The first bone of each finger needs a seat under the mechanism that bends it.

Datum: the knuckle's axis, x toward the fingertip, z toward the back of the hand, in mm.
- The carrier's flat underside lies at z 15, from x 0 to 12.2. It has M1.6 threads at x 6, y ±2; the screws come from the finger's side.
- Further forward, two plates pass 0.2 above that level.
- The finger is centred on z 0, and may be up to 22 thick.
- The middle joint is at x 38, and the next cradle starts at x 32.5.
- Neighbouring fingers lie 23 apart.
- If the drive stalls against a stiff knuckle, the finger presses with 75 N, centred near x 13.

It touches skin and is wiped clean. 400 a year.

Skin contact and a curved seat suggest a light plastic piece, and 400 a year are too few for a mould. I sinter it in PA12, tumble it smooth and paint it.

The hollow has a radius of 11 mm, for the thickest finger, and leaves 4 mm at the crown. At 22.5 mm wide it stays inside the finger spacing. The sides reach down to z 4.5 only from x 5.5 to 16, then slope up toward the middle joint.

The screw heads sink into a slot with 1.5 mm of floor under them, so they stay clear of the skin.

Ahead of x 12.2 the cradle overhangs its carrier. About 41 N acts there, 6 mm out, which makes 246 N mm. The crown alone, less its two windows, gives roughly 40 mm³, so the stress is about 6 MPa. Windows in the crown and slots in the sides therefore cost little strength.

The model, in build123d:

```python
"""Inner cradle."""

from build123d import *

CRADLE_Z = 15
CRADLE_SCREW_X = 6
CRADLE_SCREW_Y = 2
INNER_CRADLE_X, INNER_CRADLE_W, INNER_WINDOW_X = (2.5, 24), 22.5, 14
CRADLE_HOLLOW = 11
HEAD_SLOT_W = 3.7
CRADLE_HOLE = 1.9


def nearest(vertices, point):
    return vertices.sort_by_distance((*point, 0))[0]


def outline(*corners):
    """A polygon of corners (x, y, radius)."""
    with BuildSketch() as shape:
        with BuildLine():
            Polyline(*[point[:2] for point in corners], close=True)
        make_face()
        for x, y, radius in corners:
            if radius:
                fillet(nearest(shape.vertices(), (x, y)), radius)
    return shape.sketch


def cradle_screws(step=0):
    return [(CRADLE_SCREW_X + step, side * CRADLE_SCREW_Y, CRADLE_Z) for side in (-1, 1)]


HEAD_SEAT_Z = CRADLE_Z - 1.5


def cradle_fixings():
    with BuildPart() as cutter:
        with BuildSketch(Plane.XY.offset(HEAD_SEAT_Z)), Locations((CRADLE_SCREW_X, 0)):
            SlotCenterToCenter(2 * CRADLE_SCREW_Y, HEAD_SLOT_W, rotation=90)
        extrude(amount=-5)
        with Locations(*cradle_screws()):
            Cylinder(CRADLE_HOLE / 2, 4)
    return cutter.part


(rear, front), half, rim = INNER_CRADLE_X, INNER_CRADLE_W / 2, 4.5
with BuildPart() as part:
    with BuildSketch(Plane.YZ):
        add(outline((-half, rim, 0), (half, rim, 0), (half, CRADLE_Z, 5), (-half, CRADLE_Z, 5)))
        Circle(CRADLE_HOLLOW, mode=Mode.SUBTRACT)
    extrude(amount=front)
    with BuildSketch(Plane.XZ):
        add(outline((rear, CRADLE_Z, 0), (rear, 12, 1), (5.5, rim, 1.5), (16, rim, 1.5), (front, 13.5, 0.5), (front, CRADLE_Z, 0)))
        with Locations((11, rim + 2.6)):
            SlotOverall(9.5, 2, mode=Mode.SUBTRACT)
    extrude(amount=half, both=True, mode=Mode.INTERSECT)
    with BuildSketch(), Locations((INNER_WINDOW_X, 0)):
        Circle(CRADLE_HOLE / 2)
        with GridLocations(0, 9, 1, 2):
            RectangleRounded(10, 3.5, 0.8)
    extrude(amount=CRADLE_Z, mode=Mode.SUBTRACT)
    add(cradle_fixings(), mode=Mode.SUBTRACT)

result = part.part
```
